- In a valve actuator, this wheel lets the handwheel's worm drive three planets, and holds still while the motor drives. Heights run from the worm's axis.
- Worm: steel, one right-handed start, module 1.5, 18 mm pitch diameter, 54 mm from the wheel's axis. Ratio 60:1.
- Planets: 27 teeth, module 1, 22.5 mm from the axis, from -1.8 to 10.2 mm.
- Output carrier: a 75.94 mm head from -9 to -2 mm turns inside it, above an 84 mm collar that supports it. The wheel must steady this head.
- Aluminium housing: an 84 mm bearing bore from 8.5 to 14 mm; 95 mm of room at the worm.
- Load: 160 Nm at the output puts 0.8 × 160 Nm/45 mm = 2.8 kN on the worm teeth.
- The works' hobber feeds only along the blank's axis. Five-axis milling costs about six times as much.
- Greased; -30 to 70 °C. 3,000 a year.

The wheel is gear and bearing at once, and slides on a steel worm, a steel carrier and an aluminium housing. Aluminium bronze suits all three.

- **Outer teeth.** The 60 teeth wrap round the worm, which spreads the 2.8 kN over a broad contact. The hobber can't plunge, so they are milled on five axes. I accept that price for the contact.
- **Necks.** Beside the teeth the wheel is 88.4 mm across, just below the tooth roots there, so the cutter runs out freely.
- **Inner teeth.** 72, broached. The 76 mm bore below is wider than their roots, so the broach passes through. They rise only 0.7 mm above the pitch line, which leaves 0.55 mm to the planets' roots.
- **Bearings.** The 76 mm bore carries the output's head. An 83.94 mm spigot runs in the housing, with a shoulder 0.2 mm below the housing's face as end play.

Between inner bore and worm teeth more than 5 mm of bronze remains.

CAD program (CadQuery, mm):

```python
"""Ring wheel."""

from math import acos, atan2, cos, degrees, hypot, pi, radians, sin, sqrt, tan
import cadquery as cq

WIDE_RUN = 0.06
LEDGE_Z = 58.5
LEDGE_T = 5.5
LEDGE_D = 84
PLANET_M = 1
RING_N = 72
HAND_M = 1.5
HAND_D = 18
HAND_N = 60
HAND_Z = 50
RING_W = 10
BACKLASH, RING_ADDENDUM = 0.08, 0.7  # of the module; the inner teeth are short, to clear the planets' roots
CARRIER_D = 76
RING_Z = 41
CARRIER_TOP = 48
PLAY = 0.2
GEAR_Z = CARRIER_TOP + PLAY


def polar(r, angle):
    return r * cos(radians(angle)), r * sin(radians(angle))


def teeth(module, count):
    """A 20 degree involute outline of the hole in a ring, with a gap on +x."""
    pitch = module * count / 2
    base = pitch * cos(radians(20))
    root, tip = pitch - RING_ADDENDUM * module, pitch + 1.25 * module
    middle, step = (2 * root + tip) / 3, 360 / count

    def roll(r):
        a = acos(base / r)
        return degrees(tan(a) - a)

    def half(r):
        return degrees(module * (pi / 2 + BACKLASH) / 2 / pitch) + roll(pitch) - roll(r)

    outline = cq.Workplane("XY").moveTo(*polar(root, -half(root)))
    for at in (k * step for k in range(count)):
        outline = (
            outline.threePointArc(polar(middle, at - half(middle)), polar(tip, at - half(tip)))
            .threePointArc(polar(tip, at), polar(tip, at + half(tip)))
            .threePointArc(polar(middle, at + half(middle)), polar(root, at + half(root)))
            .threePointArc(polar(root, at + step / 2), polar(root, at + step - half(root)))
        )
    return outline.close()


def worm_gap(module, count, d, z):
    """The gap on +x that a right-handed worm of this pitch diameter rolls out of its wheel, at z above the worm's axis."""
    pitch, wheel, slope = d / 2, module * count / 2, tan(radians(20))
    tip, low = sqrt((pitch + 1.25 * module) ** 2 - z ** 2), pitch - 1.3 * module

    def flank(side, v):
        r, out = hypot(v, z), pitch + wheel - v
        along = side * (module * (pi / 2 + BACKLASH) / 2 + (pitch - r) * slope) + module / 2 * atan2(z, v)
        contact = (v - pitch) / (side * slope * v / r + module / 2 * z / r ** 2)
        return polar(hypot(out, contact), degrees(atan2(contact, out) - (contact - along) / wheel))

    left, right = ([flank(side, v) for v in (tip, (tip + low) / 2, low)] for side in (-1, 1))
    root = polar(pitch + wheel - tip, degrees(module / 2 * atan2(z, tip) / wheel))
    return (
        cq.Workplane("XY", origin=(0, 0, z))
        .moveTo(*left[2])
        .threePointArc(left[1], left[0])
        .threePointArc(root, right[0])
        .threePointArc(right[1], right[2])
        .close()
        .val()
    )


def worm_gaps(module, count, d, wide):
    """The gaps between a worm wheel's teeth, with a tooth on +x. They are milled to the shape that a plunged hob leaves"""
    gap = cq.Solid.makeLoft([worm_gap(module, count, d, k * (wide / 4 + 0.05)) for k in range(-2, 3)])
    return cq.Workplane("XY").newObject(
        [gap.rotate(cq.Vector(0, 0, 0), cq.Vector(0, 0, 1), (k + 0.5) * 360 / count) for k in range(count)]
    )


RING_R, RING_SPIGOT, RING_STEP, RING_TOP = 44.2, (LEDGE_D - WIDE_RUN) / 2, LEDGE_Z - PLAY - HAND_Z, LEDGE_Z + LEDGE_T - 0.5 - HAND_Z
RING_FOOT = RING_Z - HAND_Z

# The rim of the worm wheel's blank, which wraps round the worm
RIM, THROAT = HAND_M * (HAND_N / 2 + 1.3), HAND_D / 2 - HAND_M
EDGE = sqrt(THROAT ** 2 - (THROAT - 0.3 * HAND_M) ** 2)

blank = (
    cq.Workplane("XZ")
    .moveTo(0, RING_FOOT)
    .lineTo(RING_R, RING_FOOT)
    .lineTo(RING_R, -RING_W / 2)
    .lineTo(RIM, -RING_W / 2)
    .lineTo(RIM, -EDGE)
    .threePointArc((RIM - 0.3 * HAND_M, 0), (RIM, EDGE))
    .lineTo(RIM, RING_W / 2)
    .lineTo(RING_R, RING_W / 2)
    .lineTo(RING_R, RING_STEP)
    .lineTo(RING_SPIGOT, RING_STEP)
    .lineTo(RING_SPIGOT, RING_TOP - 0.8)
    .lineTo(RING_SPIGOT - 0.5, RING_TOP)
    .lineTo(0, RING_TOP)
    .close()
    .revolve(360, (0, 0, 0), (0, 1, 0))
)
carrier_bore = cq.Workplane("XY", origin=(0, 0, RING_FOOT)).circle(CARRIER_D / 2).extrude(GEAR_Z - RING_Z)

result = (
    blank.cut(carrier_bore)
    .cut(teeth(PLANET_M, RING_N).extrude(15, both=True))
    .cut(worm_gaps(HAND_M, HAND_N, HAND_D, RING_W), clean=False)
)
```
